This panel closes the rear end of a mobile robot's plastic shell and carries its controls. The shell's end is an arc of 490 mm radius that leans in 1.5° toward the top. Corners of 75 mm radius lead from it into the sides, which are 492 mm apart at the top and lean in 3°. With heights from the floor and widths about the centre line, it spans 48.5 to 219 mm and is open behind the panel: 448 mm wide up to 88 mm, and 408 mm wide up to 191. The panel holds a 22 mm stop button with a head 24 mm high, two 16 mm switches and a display that needs 45 × 22.2 mm and snaps in behind a 3 mm wall. A dark window strip, 400 × 38 mm, goes behind it at height 170; a rear lamp shines through at 184.5. A charging block, 124 × 26 mm at height 66, must stay open to the dock. Expect knocks from hands, indoors. The number is 400 a year.

At 400 a year a panel this wide suits vacuum forming: 3 mm ABS over one tool, then routed. Its top and side edges lie 0.1 mm off the shell for bonding, the foot is free, and the middle stands out up to 6.6 mm. Round the window the offset grows with height and cancels the shell's lean. The face is upright there, so a plain bent strip fits behind.

Two oval recesses, 100 × 57 mm at the mouth and 17 mm deep, hold the controls. Their sides slope 22° to leave the tool. The sheet stretches there: about 5000 mm² of it covers 7800, so the walls average 1.9 mm, not the 3 mm drawn, and the floor lies about 1 mm deeper. The stop button still stands about 6 mm proud, easy to strike; display and key switch share the other recess. On the bare floor the display's catches would be about 1 mm loose, so they grip a flat ABS plate, 52 × 32 mm, which is cut from unformed 3 mm sheet and bonded onto the floor. It gives them their 3 mm however thin the floor turns out, and a push on the display presses it against the floor. The floor's own opening is 1 mm larger all round, to leave the catches room. The display stands 3 mm further out for it, still inside the recess, and the robot's layout must place it there.

The 388 × 25 mm slot leaves the window strip 6 mm of overlap at each end. Over it runs a 3 mm slit for the lamp. The ABS between them is only 3 mm high and relies on the strip behind. A notch clears the charging block by 2 mm.

The part in CadQuery (millimetres):

```python
"""Rear fascia."""

import math
import cadquery as cq

WALL = 3
BOND = 0.1
EDGE_R = 3
SHOULDER_R = 6
SHELL_Z0, SHELL_Z1 = 48.5, 219
SHELL = (246, 344, 490, 75)  # at the top edge
SIDE_DRAFT, END_DRAFT = 3, 1.5
FASCIA_X, FASCIA_Z1, FASCIA_R = (247, 240.5), 198, 12  # half width at the foot and at the top; the height goes into the router's 150 mm jaws
LAP = WALL + BOND
FASCIA_ROWS = [(36, 6, 6), (82, 6, 6), (87, 2.5, 6), (151, 5.6, 5.6), (190, 6.6, 6.6), (195, LAP, LAP), (212, LAP, LAP)]  # height; how far the middle and the cheeks stand off the shell
SCOOP_X, CHEEK_ANGLES = 178, (34, 45)
SLOT_L, SLOT_H, SLOT_Z = 388, 25, 167.5
SLIT_H, SLIT_Z = 3, 184.5  # the fine line of the status light, over the slot, is as wide as the cutter
RECESS_X, RECESS_Z, RECESS_L, RECESS_H, RECESS_DEPTH, RECESS_DRAFT = 108, 119, 100, 57, 17, 22
STOP_U, SELECTOR_U, PANEL_HOLE, SELECTOR_HOLE = 19, -20, 22.3, 16.2  # IEC 60947-5-1 panel holes
SCREEN_HOLE, SCREEN_U, RELEASE_U = (45, 22.2), -10, 28  # IEC 61554, 48 x 24, beside the brake release
SCREEN_PLATE = (52, 32, 6)  # length, height, corner; it keeps clear of the brake release and of the round at the floor's edge
CHARGE_Z = 66
CHARGE_BLOCK = (124, 26, 25)


def sin(degrees):
    return math.sin(math.radians(degrees))


def cos(degrees):
    return math.cos(math.radians(degrees))


def tan(degrees):
    return math.tan(math.radians(degrees))


def hole(place, d, depth):
    """A hole that runs in from 1 mm over the place, against its z."""
    return cq.Workplane(cq.Plane(place)).workplane(offset=1).circle(d / 2).extrude(-depth)


def grown(outline, by):
    return tuple(size + by for size in outline)


def corner(outline):
    """The centre of an outline's corner arc, and the angle from the y axis at which it meets the arc of the end."""
    w, l, end_r, r = outline
    angle = math.degrees(math.asin((w - r) / (end_r - r)))
    return w - r, l - end_r + (end_r - r) * cos(angle), angle


def on_corner(outline, angle, out=0):
    x, y, _ = corner(outline)
    return x + (outline[3] + out) * sin(angle), y + (outline[3] + out) * cos(angle)


def on_end(outline, angle, out=0):
    _, l, end_r, _ = outline
    return (end_r + out) * sin(angle), l - end_r + (end_r + out) * cos(angle)


def nose(points, back, z):
    """A section of the panel, its face toward -y. points run from the middle out to one side, and each pair of steps is an arc; it is closed at y = back. Arcs that share a circle become one edge."""
    line = [(-x, -y) for x, y in points[:0:-1]] + [(0, -points[0][1])] + [(x, -y) for x, y in points[1:]]
    line = [cq.Vector(x, y, z) for x, y in line]
    ends = [line[-1], cq.Vector(line[-1].x, back, z), cq.Vector(line[0].x, back, z), line[0]]
    edges = [cq.Edge.makeThreePointArc(*line[k:k + 3]) for k in range(0, len(line) - 2, 2)]
    edges += [cq.Edge.makeLine(a, b) for a, b in zip(ends, ends[1:])]
    return cq.Face.makeFromWires(cq.Wire.combine(edges)[0]).clean().outerWire()


def shell_at(z, out=0):
    w, l, end_r, r = SHELL
    return grown((w + (SHELL_Z1 - z) * tan(SIDE_DRAFT), l + (SHELL_Z1 - z) * tan(END_DRAFT), end_r, r), out)


def fascia_section(z, middle, cheek, inset):
    outline = shell_at(z, -inset)
    joint, scoop = corner(outline)[2], math.degrees(math.asin(SCOOP_X / SHELL[2]))
    a, b = CHEEK_ANGLES
    return nose([on_end(outline, 0, middle), on_end(outline, scoop, middle), on_end(outline, (scoop + joint) / 2, (middle + cheek) / 2), on_corner(outline, joint, cheek),
                 on_corner(outline, (joint + a) / 2, cheek), on_corner(outline, a, cheek), on_corner(outline, (a + b) / 2, (cheek + LAP) / 2), on_corner(outline, b, LAP),
                 on_corner(outline, (b + 88) / 2, LAP), on_corner(outline, 88, LAP)], -215 + inset, z)


def recess_plane(side):
    """The floor of an oval recess, parallel to the fascia's face at that place; z points out."""
    angle = side * math.degrees(math.asin(RECESS_X / SHELL[2]))
    x, y = on_end(shell_at(RECESS_Z), angle, 4 - RECESS_DEPTH)
    return cq.Plane(origin=(x, -y, RECESS_Z), xDir=(cos(angle), sin(angle), 0), normal=(sin(angle), -cos(angle), 0))


def recess_section(side, height, inset):
    by = (height - RECESS_DEPTH) * tan(RECESS_DRAFT) + inset / cos(RECESS_DRAFT)
    return cq.Workplane(recess_plane(side)).workplane(offset=height).slot2D(RECESS_L + 2 * by, RECESS_H + 2 * by).val()


def fascia_body(inset):
    """A fascia as a solid, facing -y; set in by the wall, it is the forming tool. The rear one has a second recess, for the screen and the brake release."""
    rows = [(z + inset * lift, middle, cheek) for (z, middle, cheek), lift in zip(FASCIA_ROWS, (-1, -0.3, -0.3, 0, -0.3, -0.3, 1))]
    body = cq.Workplane(obj=cq.Solid.makeLoft([fascia_section(*row, inset) for row in rows], True).clean())
    for side in (1, -1):
        floor = recess_plane(side)
        body = body.cut(cq.Solid.makeLoft([recess_section(side, h, inset) for h in (-inset, RECESS_DEPTH + 6)], True))
        heights = lambda e: [floor.toLocalCoords(e.positionAt(t)).z for t in (0, 0.5, 1)]
        near = lambda e: (e.positionAt(0.5) - floor.origin).Length < RECESS_L / 2 + 8 and e.Length() < RECESS_L + 5
        body = body.edges().filter(lambda e: near(e) and min(heights(e)) > RECESS_DEPTH / 2).fillet(SHOULDER_R - inset)
        body = body.edges().filter(lambda e: near(e) and max(heights(e)) < 0.01 - inset).fillet(EDGE_R + inset)
    return body


def fascia_outline():
    foot, top = FASCIA_X
    return (
        cq.Workplane("XZ")
        .polyline([(-foot, SHELL_Z0), (foot, SHELL_Z0), (top, FASCIA_Z1), (-top, FASCIA_Z1)])
        .close()
        .extrude(400)
        .edges("|Y and >Z")
        .fillet(FASCIA_R)
    )


def slot(high=SLOT_H, z=SLOT_Z):
    return cq.Workplane("XZ", origin=(0, 0, z)).slot2D(SLOT_L, high).extrude(400)


def charge_notch():
    x, z = CHARGE_BLOCK[0] / 2 + 2, CHARGE_Z + CHARGE_BLOCK[1] / 2 + 2
    return (
        cq.Workplane("XZ")
        .polyline([(-x, 20), (x, 20), (x, z), (-x, z)])
        .close()
        .extrude(400)
        .edges("|Y and >Z")
        .fillet(5)
    )


def screen_opening():
    """Cut along y, like the slot, slit and notch, through the slanted floor of its recess. It leaves the catches 1 mm of room all round."""
    floor, (width, high) = recess_plane(-1), grown(SCREEN_HOLE, 2)
    middle = floor.toWorldCoords((SCREEN_U, 0, -WALL / 2))
    return (
        cq.Workplane("XZ", origin=(middle.x, 0, middle.z))
        .rect(width * floor.xDir.x + WALL * abs(floor.xDir.y), high)
        .extrude(400)
        .edges("|Y")
        .fillet(3.2)
    )


def screen_plate():
    """Cut from flat sheet and bonded onto the floor, which forming thins; the screen's catches grip it."""
    length, high, r = SCREEN_PLATE
    opening = cq.Workplane("XY").rect(*SCREEN_HOLE).extrude(WALL).edges("|Z").fillet(3.2)
    plate = cq.Workplane("XY").rect(length, high).extrude(WALL).edges("|Z").fillet(r).cut(opening)
    return plate.val().moved(control_place(SCREEN_U, -1))


def control_place(u, side=1):
    return recess_plane(side).location * cq.Location((u, 0, 0))


panel = (
    fascia_body(0)
    .cut(fascia_body(WALL))
    .intersect(fascia_outline())
    .cut(slot())
    .cut(slot(SLIT_H, SLIT_Z))
    .cut(hole(control_place(STOP_U), PANEL_HOLE, WALL + 2))
    .cut(hole(control_place(SELECTOR_U), SELECTOR_HOLE, WALL + 2))
    .cut(charge_notch())
    .cut(screen_opening())
    .union(cq.Workplane(obj=screen_plate()))
    .cut(hole(control_place(RELEASE_U, -1), SELECTOR_HOLE, WALL + 2))
)

result = panel
```
